Four of these hold the load deck of a tracked carrier above its chassis, so 800 are needed each year.

- Foot: on the flat top of a chassis cross member, z = 0. The member is 100 mm wide, and the post's centre is 25 mm from the member's centre line.
- Head: under a horizontal joint plate, 54 x 110 mm, whose underside is at z = 207.
- Load on each post: 1.7 kN downward over bumps. In a hard knock one post may take 1.7 kN sideways at its head.
- A moving track passes 40 mm outboard of the post's centre. Keep at least 10 mm clear of it.
- Outdoor use, mud thrown up by the track.

The downward load is small; the sideways knock sets the size. At 207 mm above the foot, 1.7 kN makes 352 N m.

A square tube resists that equally in both directions and stands flat on the member. In 40 x 40 x 3 mm the section modulus is about 4,700 mm3, so the stress at the foot is 75 MPa. Mild steel S235 is strong enough and welds easily.

The 40 mm width leaves 20 mm to the track. The foot's edge falls 45 mm from the member's centre line, still on the member.

The post is a plain length of hollow section, sawn square at 207 mm and welded at both ends. It has no holes or notches, and the joint plate above takes the bolts.

The model, in build123d:

```python
"""Deck post."""

from functools import cache
from build123d import *

TUBE_R = 6
BEAM_Z0 = 150
CROSS_H = 50
CROSS_Z1 = BEAM_Z0 + CROSS_H
POST = 40
POST_WALL = 3
POST_PLATE_T = 5
DECK_Z = 470
DECK_T = 3
RAIL_H = 50
RAIL_Z1 = DECK_Z - DECK_T
RAIL_Z0 = RAIL_Z1 - RAIL_H
POST_L = RAIL_Z0 - 2 * POST_PLATE_T - CROSS_Z1
RIVET_HOLE = 9
RIVET_SINK = 10
X = Vector(1, 0, 0)
Y = Vector(0, 1, 0)


def frame(origin, z, x):
    return Location(Plane(origin=origin, x_dir=x, z_dir=z))


def tube(w, h, wall, radius, length, top=(), under=(), d=RIVET_HOLE, sink=RIVET_SINK):
    """Hollow section along Z, with countersunk holes at the given (x, z) through its +Y and -Y walls."""
    with BuildPart() as part:
        with BuildSketch():
            RectangleRounded(w, h, radius)
            RectangleRounded(w - 2 * wall, h - 2 * wall, radius - wall, mode=Mode.SUBTRACT)
        extrude(amount=length)
        if top or under:
            with Locations(*[frame((x, side * h / 2, z), Y * side, X) for side, holes in ((1, top), (-1, under)) for x, z in holes]):
                CounterSinkHole(d / 2, sink / 2, h / 2, 90)
    return part.part


@cache
def make_deck_post():
    return tube(POST, POST, POST_WALL, TUBE_R, POST_L)


result = make_deck_post()
```
